- Holds two swivel casters and the charging block at the back of a floor-cleaning robot.
- Datum: the floor midway between the caster stems; x left, y rear, z up, mm.
- Casters: M10 stems at x ±90, seats at z 66. Each carries up to 150 N, and its wheel touches the floor up to 18 off the stem, in any direction.
- Chassis plate above: underside at z 170, 5.5 holes at (±121,-12) and (±121,20), screws from above.
- Charging block: its back stands at y 40, with M4 screws at x ±74, z 118. Contacts and water ports reach forward through x ±55, z 118 ±12.
- Drain valve on the seat: M4 from below at (-28,-4) and (-8,-4). Bottom cover: M4 from below at (±22,21).
- Stay within x ±138 and behind y -24.
- Wet surroundings; 2,000 a year.

Casters need a level seat 104 mm under the chassis, and the charging block needs an upright wall just behind it. One folded piece of 3.04 mm S235 gives both: a channel 270 mm wide with flanges turned in under the chassis, and a tongue 168 mm wide that folds up at the rear.

The seat decides the thickness. With both casters trailing inward, each 150 N acts 63 mm from its leg, and bends the seat between the stems with 150 × 63 = 9.5 N m. The section at a stem is 56 mm less the 10.5 mm hole, 70 mm³, so the stress is about 135 MPa against a yield of 235.

A window of 124 x 26 mm in the rear wall lets contacts and ports through. The legs have windows too. Clinch nuts take the chassis, block and cover screws, because their backs are out of reach once the bracket is up. It is powder coated against the wet.

CAD program (build123d, mm):

```python
"""Rear bracket. The origin is on the floor, 186 mm ahead of the point midway between the caster stems: y here is the brief's y plus 186."""

from math import radians, sin, tan
from build123d import *

PLATE, SHEET = 3.04, 1.9  # 11 and 14 gauge
BEND_R = {PLATE: 3.2, SHEET: 2}
CLEAR = {3: 3.4, 4: 4.5, 5: 5.5, 6: 6.6, 8: 8.4, 10: 10.5}  # ISO 273 clearance holes
CLINCH = {3: 4.2, 4: 5.4, 5: 6.4, 6: 8.7}
SIDES = (-1, 1)  # right, left


def both(*points):
    """The points of the left side and their twins on the right."""
    return [(s * p[0], *p[1:]) for p in points for s in SIDES]


def grid(us, vs):
    vs = list(vs)
    return [(u, v) for u in us for v in vs]


CHASSIS_Z = 170
REAR_CASTERS, REAR_CASTER = both((90, 186)), (50, 18, 66)  # wheel, trail, height
REAR_BRACKET = (135, 163, 219)
REAR_BRACKET_SCREWS = both((121, 174), (121, 206))
REAR_SKIRT_SCREWS = both((22, 207))
DOCK_Z = 118
DOCK_WALL_Y = 226
DOCK_SCREWS = grid((-74, 74), (DOCK_Z,))
DRAIN_AT = (-18, 154)
DRAIN_SCREWS = grid((DRAIN_AT[0] - 10, DRAIN_AT[0] + 10), (182,))
CUT = Mode.SUBTRACT
FAR = 700


def at_x(x):
    return Plane.YZ.offset(x)


def at_y(y):
    """Sketch axes x and z; the normal points to the front."""
    return Plane.XZ.offset(-y)


def at_z(z):
    return Plane.XY.offset(z)


def outline(*corners):
    """A face from its corners (u, v) or (u, v, radius)."""
    points, edges, ends = [Vector(c[0], c[1]) for c in corners], [], []
    for k, (p, c) in enumerate(zip(points, corners)):
        back, on = (points[k - 1] - p).normalized(), (points[(k + 1) % len(points)] - p).normalized()
        half, r = radians(back.get_angle(on)) / 2, c[2] if len(c) > 2 else 0
        ends.append((p + back * (r / tan(half)), p + on * (r / tan(half)), p + (back + on).normalized() * (r / sin(half) - r), r))
    for k, (a, b, middle, r) in enumerate(ends):
        if (a - ends[k - 1][1]).length > 1e-6:
            edges.append(Edge.make_line(ends[k - 1][1], a))
        if r:
            edges.append(Edge.make_three_point_arc(a, middle, b))
    face = Face(Wire(edges))
    return face if face.normal_at().Z > 0 else -face


def rect(u0, u1, v0, v1, r=0, r1=None):
    """A rectangle with corner radius r at v0 and r1 at v1."""
    r1 = r if r1 is None else r1
    return outline((u0, v0, r), (u1, v0, r), (u1, v1, r1), (u0, v1, r1))


def centred(size, at=(0, 0), r=None, grow=0):
    """A rounded rectangle about a point; without r, an oblong."""
    w, h = size[0] / 2 + grow, size[1] / 2 + grow
    return rect(at[0] - w, at[0] + w, at[1] - h, at[1] + h, min(w, h) if r is None else max(r + grow, 0))


def disc(d, at=(0, 0)):
    return Face(Wire([Edge.make_circle(d / 2, Plane((*at, 0)))]))


def prism(plane, face, depth):
    return Solid.extrude(plane * face, plane.z_dir * depth)


def bent(plane, points, t, depth):
    """Sheet of thickness t that lies to the left of the line through the points, with the brake's radius at each corner."""
    line = [Vector(*p) for p in points]
    ways = [(b - a).normalized() for a, b in zip(line, line[1:])]
    lefts = [Vector(-w.Y, w.X) for w in ways]
    near, far = [(line[0].X, line[0].Y)], [tuple(line[0] + lefts[0] * t)[:2]]
    for p, a, b, m, n in zip(line[1:], ways, ways[1:], lefts, lefts[1:]):
        inside, q = a.cross(b).Z < 0, p + (m + n) * (t / (1 + m.dot(n)))
        near.append((p.X, p.Y, BEND_R[t] + t * (not inside)))
        far.append((q.X, q.Y, BEND_R[t] + t * inside))
    return prism(plane, outline(*near, (line[-1].X, line[-1].Y), tuple(line[-1] + lefts[-1] * t)[:2], *far[::-1]), depth)


def pierce(plane, t, *sets):
    """Holes through sheet: (points, diameter) each. A hole at a thread's major diameter is tapped."""
    windows(plane, t, *(disc(d, p) for points, d in sets for p in points))


def windows(plane, t, *faces):
    extrude([plane * face for face in faces], t, mode=CUT)


(half, front, rear), floor = REAR_BRACKET, REAR_CASTER[2]
with BuildPart() as bracket:
    add(bent(at_y(rear), [(27 - half, CHASSIS_Z), (-half, CHASSIS_Z), (-half, floor), (half, floor), (half, CHASSIS_Z), (half - 27, CHASSIS_Z)],
             PLATE, rear - front))
    add(bent(at_x(-84), [(rear - 5, floor), (DOCK_WALL_Y, floor), (DOCK_WALL_Y, DOCK_Z + 22)], PLATE, 168))
    windows(at_y(DOCK_WALL_Y), PLATE, centred((124, 26), (0, DOCK_Z), 8))
    windows(at_x(-FAR / 2), FAR, rect(front + 14, rear - 14, 92, 144, 10))
    pierce(at_y(DOCK_WALL_Y), PLATE, (DOCK_SCREWS, CLINCH[4]))
    pierce(at_z(floor), PLATE, (REAR_CASTERS, CLEAR[10]), (DRAIN_SCREWS, CLEAR[4]), (REAR_SKIRT_SCREWS, CLINCH[4]))
    pierce(at_z(CHASSIS_Z), -PLATE, (REAR_BRACKET_SCREWS, CLINCH[5]))

result = bracket.part
```
